A robot's turret must turn a full circle on its base and still end against something solid. A lug on the turning part tips a swinging dog onto one of two pads, one for each direction. Heights are from the dog's pivot, in mm.

- Pivot: a 25 shoulder screw, across a slot 63 wide that also holds a 4 washer on each side.
- Lug: 28 wide at its lower end, which passes 238 above the pivot.
- Pads: 80 across, centred 184 up. Their faces stand 70.6 to each side of the upright and lean outward by 1.5° toward the top.
- The dog meets a pad when tipped 11.5°, and must lie flat on it.
- A crash loads the pad with up to 200 kN. The steel cup behind it then folds by up to 62, which stops the dog at about 29°. Should the cup give more, the dog lands at about 31° on the end of its slot, 122 to the side and 132 up. Until then the lug must not slip over its tip.
- One per robot, 200 a year; dust and grease, no upkeep.

Tipped by 11.5°, a flank lies flat on a pad that leans 1.5° if it tapers by 10°. So the dog narrows from 88 wide at 130 up to 36 across its rounded tip. Both flanks are alike, as either may strike. At 31° the tip still reaches 11 above the lug's lower end, so the lug cannot slip over it.

At worst the lug bears at the tip, on a lever of about 270. Balance about the pivot gives 200 × 184 / 270 = 136 kN there. That bends the dog at the pad by 136 × 0.08 = 10.9 kN m. The section there is 65 × 50, so it sees about 310 MPa. S355 plate of this thickness yields at about 335, which is enough for a rare crash but leaves little over.

The 50 thickness, two washers and 5 of play fill the slot. The outline is flat, so it is plasma-cut from plate; only the pivot hole is drilled and reamed.

The model, in CadQuery:

```python
"""Stop dog, drawn lying flat: y runs up from its pivot, z through its thickness."""

import math
import cadquery as cq

DRAFT = 1.5
DOG_THICK = 50
DOG_SWING = 11.5
DOG_TIP, DOG_LENGTH, DOG_NOSE_R = 10, 276, 8  # the rounds at its two top corners; the one on the lug's side stays above the lug's lower end until the dog lands on the end of its slot
DOG_PIVOT = 25

DOG_TAPER = DOG_SWING - DRAFT  # tipped over, its flank lies flat on a pad, which leans by DRAFT
DOG_HUB_R, DOG_WAIST = 32, 130
DOG_HALF = DOG_TIP + DOG_NOSE_R / math.cos(math.radians(DOG_TAPER)) + (DOG_LENGTH - DOG_WAIST) * math.tan(math.radians(DOG_TAPER))

# where the straight sides touch the hub and the nose rounds
hub_angle = math.atan2(DOG_WAIST, DOG_HALF) - math.acos(DOG_HUB_R / math.hypot(DOG_HALF, DOG_WAIST))
hub_x, hub_y = DOG_HUB_R * math.cos(hub_angle), DOG_HUB_R * math.sin(hub_angle)
nose_x = DOG_TIP + DOG_NOSE_R * math.cos(math.radians(DOG_TAPER))
nose_y = DOG_LENGTH + DOG_NOSE_R * math.sin(math.radians(DOG_TAPER))
top = DOG_LENGTH + DOG_NOSE_R

result = (
    cq.Workplane("XY")
    .moveTo(hub_x, hub_y)
    .lineTo(DOG_HALF, DOG_WAIST)
    .lineTo(nose_x, nose_y)
    .tangentArcPoint((DOG_TIP, top), relative=False)
    .lineTo(-DOG_TIP, top)
    .tangentArcPoint((-nose_x, nose_y), relative=False)
    .lineTo(-DOG_HALF, DOG_WAIST)
    .lineTo(-hub_x, hub_y)
    .threePointArc((0, -DOG_HUB_R), (hub_x, hub_y))
    .close()
    .extrude(DOG_THICK)
    .faces(">Z")
    .workplane(origin=(0, 0, DOG_THICK))
    .hole(DOG_PIVOT)
)
```
